A small slide moves 9 mm each way from its middle, and the operator has to read its place to 0.2 mm or better, by eye. Design the moving half of the reading.

The fixed half is a flat scale with lines every 1 mm along its edge. Take the plane where slide and base meet as zero; the fixed scale stops 0.2 mm short of it. Your part sits on the slide's flat front face, which is 8.5 mm high from that plane and 52 mm wide. Two tapped M2 holes, 20 mm apart, lie 4 mm from the plane. Their pan-head screws are 4 mm across. There is no load beyond wiping off abrasive dust. Quantity: 1,000 a year.

Reading finer than the 1 mm lines calls for a vernier. Ten divisions in 9 mm, so 0.9 mm each, make one pair of lines meet for every 0.1 mm of travel. The lines at the middle and both ends are longer, so they can be counted at a glance.

The plate is 30 x 7.6 mm. It stays 0.2 mm short of the parting plane, so the two plates never rub, and ends at 7.8 mm, inside the face. The graduations reach only 4.5 mm from the middle, and the screw heads begin at 8 mm, so no line is covered. Holes of 2.4 mm let the plate be shifted a little to set zero.

Aluminium sheet of 1 mm doesn't rust, and one laser job engraves the lines and cuts the outline. Lines 0.15 mm wide and 0.3 deep stay readable after wiping.

The part in build123d (millimetres):

```python
"""Vernier plate. Ten divisions in nine millimetres: it reads the fixed scale to 0.1.

Its back lies on the slide's face at z = 0. The graduated edge is toward +y, and the parting plane is at y = 4.
"""

from build123d import *

CLEAR = {2: 2.4, 3: 3.4, 4: 4.5, 5: 5.5, 6: 6.6, 8: 9}
LINE_W = 0.15
LINE_DEPTH = 0.3
VERNIER_L, VERNIER_H, VERNIER_T, VERNIER_HOLES = 30, 8, 1, 20
VERNIER_LINES = [(0.9 * k, 2 if k % 5 else 4) for k in range(-5, 6)]
lines = VERNIER_LINES

with BuildPart() as plate:
    with BuildSketch():
        Rectangle(VERNIER_L, VERNIER_H - 0.4)
        with GridLocations(VERNIER_HOLES, 0, 2, 1):
            Circle(CLEAR[2] / 2, mode=Mode.SUBTRACT)
    extrude(amount=VERNIER_T)
    with BuildSketch(Plane.XY.offset(VERNIER_T)):
        for x, length in lines:
            with Locations((x, VERNIER_H / 2)):
                Rectangle(LINE_W, 2 * length)
    extrude(amount=-LINE_DEPTH, mode=Mode.SUBTRACT)

result = plate.part
```
